In a press arm a steel post is rolled by hand between a stowed and a working place, 205 mm apart. This part is the post's head. It rolls when unloaded and passes the full press force up into the arm.

Datum is the post's axis. The arm's slot is 170 mm wide. Its roof is a flat steel plate. Along each wall runs a rail 25 mm wide, with its top 27 mm below the roof. The post, 120 mm along the slot by 100 mm across, is welded underneath. Rolling parts are four stud followers, 22 mm across and 13 mm long, with M10 studs 20 mm long. A sprung plunger, M16 x 1.5, locks upward into the roof at 82 mm behind and 15 mm to the left, looking toward the working place. Two M10 bolt heads under the roof, with 405 mm between them, stop the head's ends at the two places.

Force: 294 kN upward. 40 a year, in weld dust.

The followers should never feel the press force. So the plate is 25 mm thick in a 27 mm space, with 1 mm above and below. Under load it lifts off the rails and bears flat on the roof. Over some 30,000 mm² that is under 10 MPa.

The follower holes are 10 mm above the underside, which puts the rollers on the rails with the plate 1 mm clear.

The plate is 200 mm long, which leaves it 205 mm of travel between the stops, and 168 mm wide, so it is guided in the slot with 1 mm a side. Notches of 35 x 20 mm at the corners house the rollers within that width. The M10 threads are 22 mm deep, at 82 mm to each side of the axis.

The plunger's thread goes through the plate behind the post, 15 mm off the middle. S355 plate is laser-cut, then drilled and tapped in a jig.

The part in build123d (millimetres):

```python
"""Runner. The origin is on the post's axis; the rollers lie in the notches at its corners."""

from build123d import *

X = Vector(1, 0, 0)
Y = Vector(0, 1, 0)
PITCH = {4: 0.7, 5: 0.8, 6: 1, 8: 1.25, 10: 1.5, 12: 1.75, 16: 2, 20: 2.5, 24: 3}  # ISO coarse threads
GUIDE_PLAY = 1
ARM_SLOT = 170
RUNNER = (200, ARM_SLOT - 2, 25)
ROLLER_D = 22
ROLLER_STUD = (10, 20)
ROLLER_X = 82
ROLLER_Y = 64
ROLLER_Z = ROLLER_D / 2 - GUIDE_PLAY
PLUNGER_D = 16
PLUNGER_AT = (-82, 15)


def pair(w, v=0):
    return [(-w / 2, v), (w / 2, v)]


def slab(w, h, t, at=(0, 0), z=0, corner=0, mode=Mode.ADD):
    with BuildSketch(Plane.XY.offset(z)) as outline:
        with Locations(at):
            RectangleRounded(w, h, corner) if corner else Rectangle(w, h)
    extrude(outline.sketch, t, mode=mode)


def holes(d, spots, plane=Plane.XY, depth=100):
    with BuildSketch(plane) as circles:
        with Locations(*spots):
            Circle(d / 2)
    extrude(circles.sketch, depth, mode=Mode.SUBTRACT)


def blind_thread(d, depth, spots, plane):
    """Tapped so deep; the tap drill goes three pitches further."""
    core, bottom = d - PITCH[d], depth + 3 * PITCH[d]
    holes(d, spots, plane, depth)
    holes(core, spots, plane, bottom)
    for spot in spots:
        with Locations(plane.location * Pos(*spot, bottom)):
            Cone(core / 2, 0, 0.3 * core, align=(Align.CENTER, Align.CENTER, Align.MIN), mode=Mode.SUBTRACT)


def wall_y(y):
    """A wall square to y, to be drilled inward; places on it are (x, z) at +y and (-x, z) at -y."""
    return Plane((0, y, 0), x_dir=X if y > 0 else -X, z_dir=-Y if y > 0 else Y)


with BuildPart() as runner:
    slab(RUNNER[0], 2 * ROLLER_Y, RUNNER[2], corner=3)
    slab(2 * ROLLER_X - ROLLER_D - 12, *RUNNER[1:], corner=3)
    holes(PLUNGER_D, [PLUNGER_AT])
    for side in (-1, 1):
        blind_thread(ROLLER_STUD[0], ROLLER_STUD[1] + 2, pair(2 * ROLLER_X, ROLLER_Z), wall_y(side * ROLLER_Y))

result = runner.part
```
